The light of a small underwater lamp leaves through this pane, which keeps out water at 3 MPa. It lies on the flat rim of a metal body 31 mm across, and from the common axis the body has a 15 mm bore, a groove from 8.5 to 10.5 mm radius with a 1.5 mm O-ring, and four M2 threads at 13 mm radius on the diagonals. The reflector behind ends level with the rim, so nothing supports the pane over the bore; the yearly need is 160, for fresh and sea water.

A flat disc of cast acrylic is clear and is laser-cut from sheet, with no work on its faces. That keeps the sheet's own polish both for the light and for the O-ring.

Over the 15 mm bore, 3 MPa bends a 5 mm pane with 1.26 x 3 x (7.5 / 5)² = 8.5 MPa. At 3 mm it would be 24 MPa, more than I want in acrylic under repeated tension.

The disc is 32 mm across and covers the rim with 0.5 mm to spare. Its four 2.2 mm holes are drilled and keep 1.9 mm to the edge. The screws only squeeze the seal, since at depth the water presses the pane down.

The model, in CadQuery:

```python
"""Lamp window."""

import cadquery as cq

LAMP_D = 31
WINDOW_T = 5
LAMP_BOLT_R = 13
CLEAR = {2: 2.2, 2.5: 2.9, 3: 3.4, 4: 4.5, 5: 5.5, 8: 8.5}

window = (
    cq.Workplane("XY")
    .circle(LAMP_D / 2 + 0.5)
    .extrude(WINDOW_T)
    .faces(">Z")
    .workplane(origin=(0, 0, WINDOW_T))
    .polarArray(LAMP_BOLT_R, 45, 360, 4)
    .hole(CLEAR[2])
)

result = window
```
